- Keeps one coil off the steel at the front end of a stator tooth and guides the wire during winding. Datum: the stack's front face and the motor axis.
- The tooth is 14 mm wide, between radii 58.5 and 71.5. A 3 mm square hole in the steel, on its centre line at radius 75.5, is free for locating.
- A film liner 0.25 thick covers the slot's walls on both sides of the tooth. It stands 2 mm ahead of the face along the tooth, and 6.5 along the yoke from 9 mm off the tooth's centre line.
- The coil lies between radii 59.2 and 71.1. It stands 11 mm off the face at its inner end and 14.2 at its outer end.
- The rotor turns at radius 55.3. The housing's bore is at radius 81; from 12.5 mm ahead of the face, only radius 77 is free.
- Twelve teeth, 30° apart.
- 200 V class winding, up to 155 °C, varnished.
- 48,000 a year.

The part is a half bobbin: a saddle over the tooth between two cheeks. Glass-filled PPS is stiff under winding tension, still has about half that stiffness at 155 °C and fills thin walls, and 48,000 a year suits a mould. The tool parts at the face that lies on the steel.

The saddle is as wide as the tooth and 3 high, with its top edges rounded to 2.5 so that the wire bends without a sharp corner. The inner cheek is 12 high and the outer 14.5, each just above the coil beside it, so the last turns cannot slip off. Both are 2 thick with 0.75° of draft. The inner one ends at radius 56.5, which is 1.2 clear of the rotor.

A foot 2 thick runs out over the yoke to 77.5. Under it a 2.9 square peg, 3 long, drops into the hole in the steel. Being square, it also keeps the part from turning more than 2°. That still lets the saddle's inner end stand 0.6 to one side and bare the steel's edge under the liner, so the part is set in line with the tooth and glued down before winding.

The model, in CadQuery:

```python
"""Front insulator."""

import math
import cadquery as cq

DRAFT_IN = 3
TOOTH_W = 14
TIP_AT = 58.5
YOKE_AT = 71.5
PEG_AT = 75.5
PEG_W = 3
PEG_L = 3
SADDLE_H, CHEEK_T, INNER_CHEEK, OUTER_CHEEK = 3, 2, (25, 12), (34, 14.5)  # cheeks: width, height
FOOT_TO, FOOT_W, FOOT_T, MOULD_DRAFT = 77.5, 26, 2, 0.75


def lean(height, degrees=DRAFT_IN):
    """How far a drafted wall moves over its height."""
    return abs(height) * math.tan(math.radians(degrees))


def cheek(foot, size, radius):
    """An insulator's flange: it stands across the tooth, from foot outward, and tapers toward its round top."""
    wide, high = size
    return (
        cq.Workplane("XY", origin=(foot + CHEEK_T / 2, 0, 0))
        .rect(CHEEK_T, wide)
        .extrude(high, taper=MOULD_DRAFT)
        .faces(">Z")
        .edges("|X")
        .fillet(radius)
    )


saddle_top = TOOTH_W / 2 - lean(SADDLE_H, 2)
saddle = (
    cq.Workplane("YZ", origin=(TIP_AT - CHEEK_T / 2, 0, 0))
    .polyline([
        (-TOOTH_W / 2, 0),
        (TOOTH_W / 2, 0),
        (saddle_top, SADDLE_H),
        (-saddle_top, SADDLE_H),
    ])
    .close()
    .extrude(YOKE_AT - TIP_AT + CHEEK_T)
    .edges("|X")
    .edges(">Z")
    .fillet(SADDLE_H - 0.5)
)

foot_from = YOKE_AT + CHEEK_T / 2
foot = (
    cq.Workplane("XY", origin=((foot_from + FOOT_TO) / 2, 0, 0))
    .rect(FOOT_TO - foot_from, FOOT_W)
    .extrude(FOOT_T, taper=2)
)

# the peg locates it on the stack
peg = (
    cq.Workplane(cq.Plane(origin=(PEG_AT, 0, 0), xDir=(1, 0, 0), normal=(0, 0, -1)))
    .rect(PEG_W - 0.1, PEG_W - 0.1)
    .extrude(PEG_L, taper=0.5)
)

insulator = (
    saddle
    .union(cheek(TIP_AT - CHEEK_T, INNER_CHEEK, 5))
    .union(cheek(YOKE_AT, OUTER_CHEEK, 3))
    .union(foot)
    .union(peg)
)

result = insulator
```
